Design the propeller for the two rotors of a quadcopter that turn anticlockwise, seen from above.

- Diameter: 10 inches (254 mm). The next rotor's axis is 267 mm away.
- It sits on a flat motor face 14 mm across, on an M5 stud that stands 15.5 mm above that face. A flanged lock nut, 7.1 mm high with an 11.8 mm flange, clamps it and must engage fully.
- The motor drives it through this clamped face alone, with up to 0.67 N m.
- Full thrust: 38 N at 15,800 rpm, in bursts of 5 s. Hover: 5.7 N at about 6,000 rpm.
- It must run true on the stud, as imbalance shakes the camera.
- It is a consumable that pilots break and replace, so it must be cheap.
- 6,000 a year for new craft. Dry outdoor use, 0 to 40 °C.

A cheap consumable with twisted blades is a moulding. I use PA6-GF30 for its strength at speed. Each of the three blades weighs about 4.2 g, centred at 50 mm radius, and pulls with some 570 N at 15,800 rpm. The 32 mm² root takes that at 18 MPa, before bending.

The pitch is 114 mm. Outside about 50 mm radius the blades follow it fully. Further in, their fall from edge to edge is held to 9 mm or less, which keeps them shallow in the mould. Blade thickness is laid upright about the mean line so that the two halves draw, and the trailing edge is 0.5 mm thick so that it fills.

The hub is 17 mm across and 7.5 mm high; the stud would allow 8.4 mm under a full nut. Three pockets from below, between the blades, leave walls of about 2 mm and avoid a thick lump that would sink. The 5.03 mm bore centres the propeller closely on the stud.

The part in build123d (millimetres):

```python
"""Propeller CCW."""

import functools
import math
from build123d import *

PROP_D, PROP_PITCH, BLADES = 254, 114, 3
HUB_D, HUB_H, HUB_BORE, HUB_LEAD, DRAFT = 17, 7.5, 5.03, 0.3, 1
HUB_POCKET = (5.4, 2.2, 70, 5.5)  # cored out from below: radius, width, degrees, depth
ROOT_DROP, CAMBER, TRAILING_LAND = 9, 0.035, 0.5  # most that a blade falls from edge to edge; of the chord; mm
BLADE = [(5, 5.8, -5.8, 6, 4.4, 3.2), (11, 8.6, -7, 6.8, 6, 3.2), (19, 11.8, -8.7, 7.9, 8, 3), (28, 13.6, -10.2, 8.7, ROOT_DROP, 2.7),
         (39, 13.6, -10.7, 8.9, ROOT_DROP, 2.4), (53, 11.5, -10, 8.3, ROOT_DROP, 2.1), (69, 8.9, -8.7, 7.3, ROOT_DROP, 1.8), (86, 6.6, -7.5, 6.5, ROOT_DROP, 1.5),
         (102, 4.8, -6.4, 6, ROOT_DROP, 1.3), (116, 3.4, -5.4, 5.8, ROOT_DROP, 1.1), (PROP_D / 2 - 0.1, 2.3, -4.5, 5.9, ROOT_DROP, 1)]
ON_FACE = (Align.CENTER, Align.CENTER, Align.MIN)


def polar(length, degrees):
    return Vector(length * math.cos(math.radians(degrees)), length * math.sin(math.radians(degrees)))


def mean_line(row, share):
    """The point of a blade's mean line at that share of the chord, from the leading edge."""
    radius, lead, trail, high, most, _ = row
    chord = lead - trail
    fall = min(chord * PROP_PITCH / (2 * math.pi * radius), most)
    return Vector(radius, lead - share * chord, high - share * fall + 4 * CAMBER * chord * share * (1 - share))


def aerofoil(row):
    """A four-digit NACA thickness, laid upright about the mean line so that the mould draws."""
    def half(s):
        return Vector(0, 0, 5 * (row[5] - 0.3 * TRAILING_LAND) * (0.2969 * s ** 0.5 - 0.126 * s - 0.3516 * s ** 2 + 0.2843 * s ** 3 - 0.1036 * s ** 4) + s * TRAILING_LAND / 2)
    shares = [(k / 7) ** 2 for k in range(1, 8)]
    points = [*(mean_line(row, s) + half(s) for s in reversed(shares)), mean_line(row, 0), *(mean_line(row, s) - half(s) for s in shares)]
    return Wire([Edge.make_spline(points, parameters=list(range(len(points)))), Edge.make_line(points[-1], points[0])])


@functools.cache
def make_propeller_ccw():
    radius, width, arc, depth = HUB_POCKET
    lean = HUB_H / 2 * math.tan(math.radians(DRAFT))
    with BuildPart() as propeller:
        with BuildSketch(Plane.XZ):
            Polygon((0, 0), (HUB_D / 2 - lean, 0), (HUB_D / 2, HUB_H / 2), (HUB_D / 2 - lean, HUB_H), (0, HUB_H), align=None)
        revolve(axis=Axis.Z)
        with PolarLocations(0, BLADES):
            add(Solid.make_loft([aerofoil(row) for row in BLADE]))
        with BuildSketch():
            with PolarLocations(0, BLADES, 180 / BLADES):
                SlotArc(Edge.make_three_point_arc(polar(radius, -arc / 2), polar(radius, 0), polar(radius, arc / 2)), width)
        extrude(amount=depth, taper=DRAFT, mode=Mode.SUBTRACT)
        Hole(HUB_BORE / 2)
        Cone(HUB_BORE / 2 + HUB_LEAD, HUB_BORE / 2, HUB_LEAD, align=ON_FACE, mode=Mode.SUBTRACT)
    return propeller.part


result = make_propeller_ccw()
```
